- Pivot on which a towed ball picker rolls 20 degrees each way behind its tractor.
- Datum: rear face of the hitch block; distances run rearward. The block is 140 mm long, with plain bushes of 40 mm bore at both ends; their 2 mm flanges stand outside it.
- Behind the rear flange sits a loose ring, 4 mm thick and 56 mm outside, chamfered at the back to clear a corner radius of up to 3 mm.
- The picker's face plate lies from 13 to 23 mm, with a 42.4 mm hole. The part stays fixed in it for good. Behind it is the inside of a 60 mm square tube with 3 mm walls.
- In front, a 6 mm washer and an M20 lock nut hold the block with 0.3 mm of play.
- Load: 570 N m of bending where the journal begins.
- Greased, outdoors; 30 a year.

570 N m at the root of the journal settles this part. At 39.94 mm diameter the section modulus is 6,255 mm³, so the stress is 91 MPa. A sharp corner would raise it steeply, so the root has a 3 mm fillet, which the loose ring bridges. I estimate 155 MPa there, which S355 bears, and S355 also welds well to the plate.

It is turned from bar in one piece. A 56 mm collar, 7 mm thick, fills the space between ring and face plate. Behind it a 42 mm tail, 16 mm long, passes through the 10 mm plate and stands out 6 mm, so a weld can run round it on both sides.

The journal is 148.3 mm long: ring 4, flanges 4, block 140 and play 0.3. The washer therefore stops on the journal's end and the nut can't clamp the bushes. An M20 thread with a run-out groove follows, and a centre hole in its end supports the turning.

The part in FreeCAD (millimetres):

```python
"""Roll spindle. Welded to both sides of the face plate; its tail stands free inside the square tube.

Drawn along z, which runs forward from the collar's front face, 6 mm behind the hitch block's rear face.
"""

import FreeCAD as App
import Part
from FreeCAD import Vector

PITCH = {3: 0.5, 4: 0.7, 5: 0.8, 6: 1, 8: 1.25, 10: 1.5, 12: 1.75, 16: 2, 20: 2.5}
CENTRE_D, CENTRE_DEEP = 4.6, 4  # a 60 degree centre for the tailstock
BLOCK_HALF = 70
BUSH_T = 2
PIN_D = 39.94
PIN_THREAD = 20
PIN_END = 34
END_PLAY = 0.3
PIN_FILLET, RING_D, RING_T = 3, 56, 4  # a chamfered ring bridges the fillet and gives the bush a flat face
SPINDLE_COLLAR = 7
SPINDLE_TAIL = (42, 16)


def turned(profile):
    """A round body about z from its outline of (diameter, z)."""
    points = [Vector(d / 2, 0, z) for d, z in profile]
    face = Part.Face(Part.makePolygon(points + points[:1]))
    return face.revolve(Vector(0, 0, 0), Vector(0, 0, 1), 360)


def flat_ring(bore_d, d, thick):
    return turned([(bore_d, 0), (d, 0), (d, thick), (bore_d, thick)])


def threaded_end(d, shoulder, end):
    """A thread from a shoulder to a chamfered end; its relief is turned as a groove."""
    return [(d, shoulder), (d, end - PITCH[d] * 0.75), (d - PITCH[d] * 1.5, end)]


def relief(d, shoulder):
    """Diameter, start and width of the groove in which a thread runs out."""
    return d - 1.6 * PITCH[d], shoulder, 4


def groove(body, d, z, wide):
    return body.cut(flat_ring(d, 2 * d, wide).translated(Vector(0, 0, z)))


def pin_outline(start, long):
    """A hitch pin's journal and thread from its shoulder."""
    end = start + RING_T + long + 2 * BUSH_T + END_PLAY
    return [(PIN_D, start), (PIN_D, end - 1), (PIN_D - 2, end), *threaded_end(PIN_THREAD, end, end + PIN_END)]


TAIL_END = -SPINDLE_COLLAR - SPINDLE_TAIL[1]
SPINDLE_OUTLINE = [(SPINDLE_TAIL[0] - 2, TAIL_END), (SPINDLE_TAIL[0], TAIL_END + 1), (SPINDLE_TAIL[0], -SPINDLE_COLLAR), (RING_D, -SPINDLE_COLLAR), (RING_D, 0), *pin_outline(0, 2 * BLOCK_HALF)]
outline = SPINDLE_OUTLINE

pin = turned([(0, outline[0][1]), *outline, (CENTRE_D, outline[-1][1]), (0, outline[-1][1] - CENTRE_DEEP)])
journal_edges = [e for e in pin.Edges if isinstance(e.Curve, Part.Circle) and abs(2 * e.Curve.Radius - PIN_D) < 0.01]
pin = pin.makeFillet(PIN_FILLET, [min(journal_edges, key=lambda e: e.Curve.Center.z)])
pin = groove(pin, *relief(PIN_THREAD, outline[-1][1] - PIN_END))

result = pin
Part.show(result)
```
